A small planetary gearbox drives the roll gear of a robot's forearm. Its holder must let a fitter take up the backlash with the gears in mesh. Datum: rear face of the aluminium housing.
- Housing: 70 mm bore, 83 deep, opening in front into a 64 mm hole, with four M4 threads on an 80 mm circle round it; flat face 92 across. The bore's centre may be placed up to 1 mm from the nominal gearbox axis, in any direction.
- Gearbox: 60 mm diameter, 98 long, the last 12 mm 60 square with 8.4 mm corners; its front face 74 mm inside the bore; spigot 40 × 3, four M5 threads on a 52 mm circle, output shaft forward.
- Mesh: 20° teeth, cut with 0.24 mm of backlash, all of which must be removable.
- Peak: 31 N m at the gearbox output.

Turning an off-centre holder moves the pinion toward the gear without shims. The gearbox seat is bored 0.7 mm from the cup's own centre, and at the middle setting that offset lies square to the line between the gears. Turning the cup by 31° then moves the pinion 0.7 × sin 31° = 0.36 mm nearer, which takes out 2 × 0.36 × tan 20° = 0.26 mm of backlash.

Four curved slots in the 90 mm flange allow 35° each way, but just past 31° the screw heads meet the corners of the gearbox's square back. The whole 0.24 mm is out at 28°. The M4 screws need 9 mm washers, as bare heads would crush the slots' edges; at 4 kN each, they hold 4 × 4,000 × 0.12 × 0.04 = 77 N m against 31.

The cup is turned from 6061 bar. The 62 mm inside leaves a 4 mm wall, and still clears the offset gearbox by 0.3 mm. The gearbox is screwed to an 8 mm floor at the front, close to its pinion. Seat, holes and slots are then milled in one go.

The model, in build123d:

```python
"""Eccentric cup. It carries the gearbox off its own centre; turning it in its slots sets the backlash.
It is drawn about its own centre with z toward the rear; the housing's rear face is z = -44."""

import math
from typing import NamedTuple
from build123d import *

X, Y, Z = Vector(1, 0, 0), Vector(0, 1, 0), Vector(0, 0, 1)
CUT = Mode.SUBTRACT
METRIC = {3: (0.5, 3.4, 5.5, 2.5), 4: (0.7, 4.5, 7, 3), 5: (0.8, 5.5, 8.5, 4), 6: (1, 6.6, 10, 5), 8: (1.25, 9, 13, 6),
          10: (1.5, 11, 16, 8), 12: (1.75, 13.5, 18, 10), 16: (2, 18, 24, 14), 20: (2.5, 22, 30, 17)}
LEAD_IN = 0.5
FIT = 0.02


class Bolts(NamedTuple):
    """Like screws: where the heads bear, the way they face, thread, length, and what they pass before the thread."""
    points: list
    way: Vector
    m: int
    length: int
    grip: float
    kind: str = "ISO4762"


class Gear(NamedTuple):
    module: float
    teeth: int
    width: float


def spot(point, way=Z):
    """A place at point whose z runs along way."""
    return Plane(Vector(point), x_dir=Y if abs(Vector(way).X) > 0.99 else X - Vector(way) * Vector(way).X, z_dir=way).location


def ring(centre, way, pcd, count, start=None):
    """Points on a bolt circle."""
    start = 180 / count if start is None else start
    return [(spot(centre, way) * Rot(0, 0, start + 360 * k / count) * Pos(pcd / 2, 0)).position for k in range(count)]


def polar(radius, angle):
    return radius * math.cos(math.radians(angle)), radius * math.sin(math.radians(angle))


BASE_Z = 575
SHOULDER_X, SHOULDER_Z = -190, 430
UPPER_ARM = 760
ELBOW_RISE = 200
FOREARM = 1045
LEAN, LIFT = 4, 1.5
FLOOR = Location()
BASE = Pos(0, 0, BASE_Z)
UPPER = BASE * Pos(SHOULDER_X, 0, SHOULDER_Z) * Rot(0, -LEAN, 0)
FORE = UPPER * Pos(0, 0, UPPER_ARM) * Rot(0, LIFT, 0) * Pos(0, 0, ELBOW_RISE)  # on the roll gear's axis, over the elbow's
WRIST = FORE * Pos(-FOREARM, 0, 0)
ROLL_BACK = -44
ROLL_GEAR = Gear(1.5, 88, 18)
ROLL_PINION = Gear(1.5, 20, 20)
MOTOR_4_TURN = 213
BULGE_X = (-182, ROLL_BACK)
MOTOR_4_YZ = polar(ROLL_GEAR.module * (ROLL_GEAR.teeth + ROLL_PINION.teeth) / 2, MOTOR_4_TURN)
ECCENTRIC, CUP_SWING, CUP_SLOT, CUP_PCD = 0.7, 35, 5, 80  # turning the cup takes up to 0.26 of backlash out of the mesh, which is cut with 0.24; the screw heads end its turn before the slots do
CUP_YZ = Vector(*MOTOR_4_YZ) + Vector(*polar(ECCENTRIC, MOTOR_4_TURN + 90))
CUP_D, CUP_BORE, CUP_FLANGE, CUP_T, CUP_FLOOR = 70, 62, 90, 8, -126
ROLL_BOX_X = CUP_FLOOR + CUP_T
ROLL_BOX_SPIGOT = 40
ROLL_BOX_BOLTS = Bolts(ring((CUP_FLOOR, *MOTOR_4_YZ), -X, 52, 4), -X, 5, 16, CUP_T)


def outline(points):
    """A face through corners (u, v) or (u, v, radius)."""
    ends, edges = [], []
    for a, b, c in zip(points[-1:] + points[:-1], points, points[1:] + points[:1]):
        p, r = Vector(*b[:2]), b[2] if len(b) > 2 else 0
        u, v = (Vector(*a[:2]) - p).normalized(), (Vector(*c[:2]) - p).normalized()
        half = math.radians(u.get_angle(v)) / 2
        r = r if half < math.pi / 2 - 1e-4 else 0
        ends.append((p + u * (r / math.tan(half)), p + (u + v).normalized() * (r / math.sin(half) - r) if r else None, p + v * (r / math.tan(half))))
    for (start, middle, end), (following, _, _) in zip(ends, ends[1:] + ends[:1]):
        if middle:
            edges.append(Edge.make_three_point_arc(start, middle, end))
        if (following - end).length > 1e-6:
            edges.append(Edge.make_line(end, following))
    return Face(Wire(edges))


def revolved(points, at=Location()):
    """Corners (radius, z) turned about the z of a place."""
    return Solid.revolve(Plane.XZ * outline(points), 360, Axis.Z).moved(at)


def rods(points, way, d, length, mode=Mode.ADD):
    """Round bosses from each point along way."""
    with Locations(*[spot(p, way) for p in points]):
        Cylinder(d / 2, length, align=(Align.CENTER, Align.CENTER, Align.MIN), mode=mode)


def holes(points, way, d, depth):
    """Holes into a face that looks along way."""
    rods(points, -way, d, depth, CUT)


def within(bolts, at):
    """The screws as a piece that stands at that place sees them."""
    back = at.inverse()
    return bolts._replace(points=[(back * Pos(p)).position for p in bolts.points], way=(back * Pos(bolts.way)).position - back.position)


def pass_holes(bolts, at=Location(), sink=0):
    """Clearance holes; sink: the depth of the counterbores."""
    b = within(bolts, at)
    holes(b.points, b.way, METRIC[b.m][1], b.grip)
    if sink:
        rods(b.points, b.way, math.ceil(METRIC[b.m][2] + 0.5), sink, CUT)


def stepped(outside, inside=(), start=0):
    """Corners (radius, z) of a turned piece from steps (diameter, up to z) or (diameter, up to z, diameter there), with its edges broken."""
    def run(steps):
        return [p for (d, z, *to), z0 in zip(steps, [start] + [s[1] for s in steps]) for p in ((d / 2, z0), ((to[0] if to else d) / 2, z))]
    corners = run(outside) + run(inside or [(0, outside[-1][1])])[::-1]
    corners = [p for p, q in zip(corners, corners[-1:] + corners) if p != q]
    broken = []
    for a, b, c in zip(corners[-1:] + corners[:-1], corners, corners[1:] + corners[:1]):
        p, u, v = Vector(*b), Vector(*b) - Vector(*a), Vector(*c) - Vector(*b)
        size = min(LEAD_IN, u.length / 3, v.length / 3)
        if b[0] and size > 0.2 and u.normalized().cross(v.normalized()).Z > 0.9:
            broken += [tuple(p - u.normalized() * size)[:2], tuple(p + v.normalized() * size)[:2]]
        else:
            broken.append(b)
    return broken


CUP_AT = spot((0, CUP_YZ.X, CUP_YZ.Y), X)
ECCENTRIC_CUP = stepped([(CUP_D - FIT, BULGE_X[1]), (CUP_FLANGE, BULGE_X[1] + CUP_T)], [(ROLL_BOX_SPIGOT - 4, ROLL_BOX_X), (CUP_BORE, BULGE_X[1] + CUP_T)], CUP_FLOOR)
CUP_ARCS = [Edge.make_circle(CUP_PCD / 2, Plane.XY.offset(BULGE_X[1]), a - CUP_SWING, a + CUP_SWING) for a in range(0, 360, 90)]
FRAMES = {"track": FLOOR, "carriage": FLOOR, "track pinion": FLOOR, "track rotor": FLOOR, "oiler wheel": FLOOR, "turret": BASE, "centre gear": BASE, "waist rotor": BASE, "shoulder rotor": BASE,
          "upper arm": UPPER, "elbow": FORE, "elbow rotor": FORE, "roll pinion": FORE, "roll rotor": FORE, "forearm": FORE, "bend input": FORE, "bend rotor": FORE,
          "mitre shaft": FORE, "tool pulley": FORE, "tool rotor": FORE, "wrist": WRIST, "side shaft": WRIST, "flange": WRIST, "door": FLOOR, "lower lock": FLOOR, "upper lock": FLOOR}


def run(body, *points, at=Location()):
    """Points of a cable in a body's frame."""
    return [(body, (FRAMES[body] * at * Pos(p)).position) for p in points]


with BuildPart() as cup:
    add(revolved(ECCENTRIC_CUP))
    holes([(CUP_AT.inverse() * Pos(CUP_FLOOR, *MOTOR_4_YZ)).position], -Z, ROLL_BOX_SPIGOT, CUP_T)
    pass_holes(ROLL_BOX_BOLTS, CUP_AT)
    for arc in CUP_ARCS:
        extrude(Face(Wire([arc]).offset_2d(CUP_SLOT / 2)), amount=CUP_T, dir=Z, mode=CUT)

result = cup.part
```
